Design the bladed wheel of a 60 mm server fan. Heights count from the fan's inlet face.

- Duty: 14.9 l/s against about 300 Pa, at up to 15,000 rpm, clockwise as seen from the outlet, in 40 °C air.
- Duct: 28.6 mm radius at its narrowest. Axial room: 0 to 25 mm.
- Steel cup to be carried inside: 31.6 mm across, 0.8 mm thick, closed end at 2.4 mm, open end at 23.5 mm. The closed end has a 9 mm centre hole. Four 2.6 mm holes and, between them, four 4.5 mm vents lie at 9.5 mm radius.
- The vents must stay open to the front, for motor cooling.
- Magnet in the cup: 26 mm bore, to be seated at 8.7 mm.
- Shaft: 3 mm, starting at 2.2 mm, knurled for 6 mm. A spring of 4.2 mm diameter bears on the hub at 8.6 mm.
- Motor torque: about 13 mNm.
- V-0, 200,000 a year.

Moulding the wheel over cup and shaft joins all three in one shot and keeps them concentric. PBT-GF30 V0 suits the speed: at 44 m/s tip speed the stress is of the order of 1530 × 44² ≈ 3 MPa.

Five blades reach 28.1 mm radius. Each turns through 61° of its 72° share, so the blades don't overlap and the mould opens along the axis. At mid-blade they steepen from about 31° to 52°, which turns the air gradually.

Plastic fills the four small holes and ends in 4 mm heads inside the cup. These plugs carry the torque, 13 / 9.5 / 4 ≈ 0.34 N each, without relying on adhesion. Four 5.5 mm mouths keep the vents open.

Inside, four ribs seat the magnet, and a boss round the knurl gives the spring its flat end. The nose has a 3 mm radius.

The part in CadQuery (millimetres):

```python
"""Impeller."""

from math import cos, radians, sin
import cadquery as cq

DRAFT = 0.6
FAN_H = 38
HUB_R, HUB_WALL = 17.2, 1.4
SHAFT_D = 3
BEARING_W = 4
BEARING_Z = (11.5, 31)
TUBE_TOP = BEARING_Z[1] + BEARING_W
SHAFT_Z, SHAFT_TOP, SHAFT_PLAY, SHAFT_CHAMFER = 2.2, 36.8, 0.01, 0.3
KNURL_D, KNURL_L = 3.2, 6
GROOVE_D = 2.3
CLIP_T = 0.6
GROOVE_W = CLIP_T + 0.05
SPRING_FITTED = 2.9
SPRING_Z = BEARING_Z[0] - SPRING_FITTED
NOSE_Z, NOSE_R, RIM_Z, TIP_R, HUB_TAPER = 1, 3, 23.5, 28.1, 0.4
CUP_R, CUP_T, CUP_BEND, CUP_HOLE = HUB_R - HUB_WALL, 0.8, 1.6, 9
CUP_Z = NOSE_Z + HUB_WALL
LOCKS, LOCK_R, LOCK_D, LOCK_HEAD, SHAFT_BOSS = 4, 9.5, 2.6, 4, 6.4
VENT_MOUTH = 5.5
MAGNET_BORE = 26
MAGNET_Z = 8.7
HUB_RIB = 1.2
BLADES, BLADE_CURVE = 5, [(16.4, 0), (22.5, -2.5), (29.5, -9)]
BLADE_ROWS = [(4.2, 0, 2), (9, 20.5, 2.4), (14, 38, 2.2), (19, 52, 1.7), (RIM_Z, 61, 1.1)]  # height, turn, width
BLADE_Z, BLADE_FLANK = BLADE_ROWS[0][0], (67, 62.5)


def polar(r, angle):
    return (r * cos(radians(angle)), r * sin(radians(angle)))


def turned(*profile):
    """A solid of revolution about z from (radius, height) corners."""
    return cq.Workplane("XZ").polyline(profile).close().revolve(360, (0, 0, 0), (0, 1, 0))


def ring(inner, outer, z0, z1):
    return turned((inner, z0), (outer, z0), (outer, z1), (inner, z1))


def aerofoil(curve, rows):
    """A vane or blade: one swept strip, turned further at each height."""
    sections = []
    for z, turn, width in rows:
        start, middle, end = [polar(r, a + turn) for r, a in curve]
        strip = cq.Workplane("XY", origin=(0, 0, z)).moveTo(*start).threePointArc(middle, end).offset2D(width / 2)
        sections.append(strip.val())
    return cq.Workplane(obj=cq.Solid.makeLoft(sections))


def shadow(curve, rows, back):
    """The wedge under a vane or blade, from its middle to a steep flank. back: the flank's turn at the first row and at the last."""
    z0, z1 = rows[0][0], rows[-1][0]
    sections = []
    for z, turn, _ in rows:
        flank = back[0] + (back[1] - back[0]) * (z - z0) / (z1 - z0)
        front, rear = ([polar(r, a + t) for r, a in curve] for t in (turn, flank))
        inner, outer = (polar(r, a + (turn + flank) / 2) for r, a in (curve[0], curve[-1]))
        wedge = (
            cq.Workplane("XY", origin=(0, 0, z))
            .moveTo(*front[0])
            .threePointArc(front[1], front[2])
            .threePointArc(outer, rear[2])
            .threePointArc(rear[1], rear[0])
            .threePointArc(inner, front[0])
            .close()
        )
        sections.append(wedge.val())
    return cq.Workplane(obj=cq.Solid.makeLoft(sections))


def make_shaft():
    length, groove, r = SHAFT_TOP - SHAFT_Z, TUBE_TOP + CLIP_T - SHAFT_Z, (SHAFT_D - SHAFT_PLAY) / 2
    return (
        turned((0, 0), (KNURL_D / 2, 0), (KNURL_D / 2, KNURL_L), (r, KNURL_L), (r, length), (0, length))
        .cut(ring(GROOVE_D / 2, SHAFT_D, groove - GROOVE_W, groove))
        .faces(">Z").edges().chamfer(SHAFT_CHAMFER)
    )


inside = CUP_Z + CUP_T
room = ring(0, CUP_R, CUP_Z, FAN_H).faces("<Z").edges().fillet(CUP_BEND + CUP_T)
cup_inside = ring(0, CUP_R - CUP_T, inside, FAN_H).faces("<Z").edges().fillet(CUP_BEND)

blade = (
    shadow(BLADE_CURVE, BLADE_ROWS, BLADE_FLANK)  # land under the blade, drafted toward the nose
    .intersect(turned((0, NOSE_Z), (HUB_R, NOSE_Z), (HUB_R + HUB_TAPER, RIM_Z + 1), (0, RIM_Z + 1)))
    .union(aerofoil(BLADE_CURVE, BLADE_ROWS))
    .intersect(ring(0, TIP_R, 0, FAN_H))
)

rib = (  # the magnet is seated on its outer end
    cq.Workplane("XY", origin=((CUP_HOLE / 2 + CUP_R) / 2, 0, inside))
    .rect(CUP_R - CUP_HOLE / 2, HUB_RIB)
    .extrude(MAGNET_Z - inside, taper=DRAFT)
    .cut(ring(0, MAGNET_BORE / 2, inside + CUP_T, RIM_Z))
    .intersect(cup_inside)
)

impeller = (
    turned((0, NOSE_Z), (HUB_R, NOSE_Z), (HUB_R, BLADE_Z), (HUB_R - HUB_TAPER, RIM_Z), (0, RIM_Z))
    .faces("<Z").edges().fillet(NOSE_R)
)
for i in range(BLADES):
    impeller = impeller.union(blade.rotate((0, 0, 0), (0, 0, 1), i * 360 / BLADES))
impeller = impeller.cut(room).union(
    turned((0, CUP_Z), (CUP_HOLE / 2, CUP_Z), (CUP_HOLE / 2, inside), (CUP_HOLE / 2 + 0.7, inside), (CUP_HOLE / 2 + 0.6, inside + CUP_T),
           (SHAFT_BOSS / 2 + 0.2, inside + CUP_T), (SHAFT_BOSS / 2, SPRING_Z), (0, SPRING_Z))
)

# plugs through the cup, which carry the torque
for z, diameter in ((CUP_Z, LOCK_D), (inside, LOCK_HEAD)):
    impeller = impeller.union(
        cq.Workplane("XY", origin=(0, 0, z)).polarArray(LOCK_R, 0, 360, LOCKS).circle(diameter / 2).extrude(CUP_T)
    )
for i in range(LOCKS):
    impeller = impeller.union(rib.rotate((0, 0, 0), (0, 0, 1), i * 360 / LOCKS))

vents = (
    cq.Workplane("XY", origin=(0, 0, NOSE_Z))
    .polarArray(LOCK_R, 180 / LOCKS, 360, LOCKS)
    .circle(VENT_MOUTH / 2)
    .extrude(HUB_WALL)
)
impeller = impeller.cut(vents).cut(make_shaft().translate((0, 0, SHAFT_Z)))

result = impeller
```
